Front closure of an underwater gripper's housing; a push rod slides out through it. Distances run forward from the housing's front face.
- Housing: 23.8 mm outside; 20.4 mm seal seat, 6 mm deep, then M20 x 1 to -15 mm. O-ring 18 x 1.5 mm.
- Drive inside: M14 x 1 socket, 8 mm deep, opening at -14 mm.
- Rod: 6 mm, 9 mm stroke, with a 6 x 10 x 3 mm seal. A 12 mm buffer on the rod lands on the cap's rear end.
- Gripper head: rear face at 36 mm, with a 14 mm bore 12 mm deep. Two upright 3 mm pins cross at 41 mm, 7 mm to each side of the axis.
- Clamp: 23.8 mm bore up to 18 mm, with a recess 6.2 mm long from the front face, 13.2 mm deep from the axis.
- 100 N forward pull on the head; 3.1 MPa; salt water. 300 a year.

Seal, rod guide, threads and head seat must share one axis, so the cap is turned from 6061-T6 bar and hard-anodised.

The hauling pull should not rest on clamp friction. A ridge, 26 mm across and 6 mm long, sits in the clamp's recess and holds by shape. At the front, two 3.1 mm slots each take half a pin, with the other half in the head. The pins carry the pull and stop the head from turning.

The rod runs in a 6.1 mm guide, 25 mm long, so side force from the fingers doesn't tilt it in its seal. Behind the guide the bore opens to 8 mm to reduce rubbing. The rod seal sits at the very front, in a 10 mm seat 3 mm deep, which keeps sea water and grit out of the guide.

At the rear, an M14 stem holds the drive. Its end face, 12.8 mm outside and 8 mm inside, stops the buffer.

The model, in CadQuery:

```python
"""Nose cap."""

import cadquery as cq

SIDES = (1, -1)
SEAL_GROOVE = 2
SEAL_DEPTH = 1.15
GRIP_D = 23.812
GRIP_THREAD = 20
GRIP_SEAT = 20.4
GRIP_TUBE_X, GRIP_RIDGE = (180, 336), (26, 6)
HEAD_X = 372
PIN_D = 3
PUSH_ROD_D = 6


def contour(profile):
    """Turns rows of (diameter, z, chamfer) into (r, z)."""
    rows = [(*row, 0)[:3] for row in profile]
    corners = [cq.Vector(d / 2, z) for d, z, _ in rows]
    points = []
    for k, (corner, (_, _, broken)) in enumerate(zip(corners, rows)):
        ends = [corner + (n - corner).normalized() * broken for n in (corners[k - 1], corners[(k + 1) % len(rows)])] if broken else [corner]
        points += [(p.x, p.y) for p in ends]
    return points


def groove(outer, root, start, width):
    return [(outer, start), (root, start), (root, start + width), (outer, start + width)]


GRIP_SEAL_Z = 2.5
GRIP_SPIGOT = [(GRIP_THREAD, -14, 0.6), *groove(GRIP_THREAD, 18.5, -7, 2)[:3], (GRIP_SEAT - 0.1, -5), *groove(GRIP_SEAT - 0.1, GRIP_SEAT - 2 * SEAL_DEPTH, -GRIP_SEAL_Z - 1, SEAL_GROOVE), (GRIP_SEAT - 0.1, 0)]
NOSE_LENGTH, NOSE_STUD, NOSE_THREAD, HEAD_BORE = HEAD_X - GRIP_TUBE_X[1], 12, 14, 14
HEAD_KEYS = [(5, s * HEAD_BORE / 2) for s in SIDES]  # two pins lie half in the head and half in the nose cap's slots
KEY_SLOT = PIN_D + 0.1
NOSE_CAP = [(NOSE_THREAD, -20, 0.6), *groove(NOSE_THREAD, 12.5, -15.5, 1.5)[:3], *GRIP_SPIGOT, (GRIP_RIDGE[0], 0, 0.3), (*GRIP_RIDGE, 0.3), (GRIP_D, GRIP_RIDGE[1]), (GRIP_D, NOSE_LENGTH, 1.5),
            (HEAD_BORE - 0.06, NOSE_LENGTH), (HEAD_BORE - 0.06, NOSE_LENGTH + NOSE_STUD, 0.6), (10, NOSE_LENGTH + NOSE_STUD, 0.3), (10, NOSE_LENGTH + NOSE_STUD - 3),
            (PUSH_ROD_D + 0.1, NOSE_LENGTH + NOSE_STUD - 3), (PUSH_ROD_D + 0.1, 20), (8, 20), (8, -20)]

key_slots = (
    cq.Workplane("XY")
    .pushPoints([(y, 0, NOSE_LENGTH + x) for x, y in HEAD_KEYS])
    .box(KEY_SLOT, HEAD_BORE, KEY_SLOT)
)
cap = (
    cq.Workplane("XZ")
    .polyline(contour(NOSE_CAP))
    .close()
    .revolve(360, (0, 0, 0), (0, 1, 0))
    .cut(key_slots)
)

result = cap
```
